This part ties three cross frames together under an aircraft's wing and takes the pull of the screw that holds the wing.
- Datum: middle of the front frame, y aft. The second frame is at y = 82, the third at y = 150; each is 3 mm thick.
- The first two frames have a bridge with a notch in its underside, 40.2 wide and 3 deep; the part lies up in it. The third takes its end in two slots 8.2 x 3.2, at x = ±14.
- An M4 thumb screw comes down at y = 14, often undone, through a hollow post that stands on the part. The post's foot is 10 mm across, with a 7.5 mm recess.
- Pull on the screw: 110 N upward at 3 g.
- A 2 mm lead with its plug rises from below to above near the centre line, at about y = 115.
- 200 a year, dry inside the body.

The pull acts 14 mm behind the front frame and 68 mm ahead of the second. The moment is 110 x 14 x 68 / 82 = 1,280 N mm. A strip of 3 mm birch plywood 40 mm wide, less the 5.5 mm screw hole, has a modulus of 52 mm³ and sees 25 MPa. Three-ply birch carries that along its face grain, where it breaks at some 60 MPa, but not across it, where it breaks near 10. So the face grain must run fore and aft, and the cutting drawing has to say so. It is a flat profile with holes, so it is laser-cut.

Plywood would soon lose an M4 thread, so the hole takes the barrel of a steel tee nut pushed in from below. The pull then presses the nut against the wood, and the strip up against the frames' bridges; the glue isn't peeled. The post stands round the barrel, so tightening the screw squeezes the plywood and doesn't bend it.

The front end runs 4 mm past the middle of the first frame. Two 8 mm tabs enter the third. A 24 x 40 mm window with 8 mm corners, centred at y = 116, passes the lead.

CAD program (OpenSCAD, mm):

```openscad
// Spine. Ties the frames under the wing, and carries the nut of the wing's screw.
//
// y runs aft from the aircraft's nose, so the brief's datum, the middle of the
// front frame, lies at y = 396. z = 0 is the underside.

$fn = 96;

PLY = 3;  // birch plywood of frames, decks and ribs
TEE_HOLE = 5.5;  // tee nut M4
MID_FRAME_Y = 396;
REAR_FRAME_Y = 546;
SPINE_W = 40;
SPINE_TAB_X = 14;
KNOB_Y = 410;
TAB_W = 8;

front = MID_FRAME_Y - 4;
end = REAR_FRAME_Y - PLY / 2;

module rounded_rectangle(size, r) {
    offset(r = r)
        square([size[0] - 2 * r, size[1] - 2 * r], center = true);
}

module spine() {
    linear_extrude(height = PLY)
        difference() {
            union() {
                translate([-SPINE_W / 2, front])
                    square([SPINE_W, end - front]);
                for (x = [SPINE_TAB_X, -SPINE_TAB_X])
                    translate([x, REAR_FRAME_Y])
                        square([TAB_W, PLY], center = true);
            }
            translate([0, KNOB_Y])
                circle(d = TEE_HOLE);
            translate([0, 512])
                rounded_rectangle([24, 40], 8);
        }
}

spine();
```
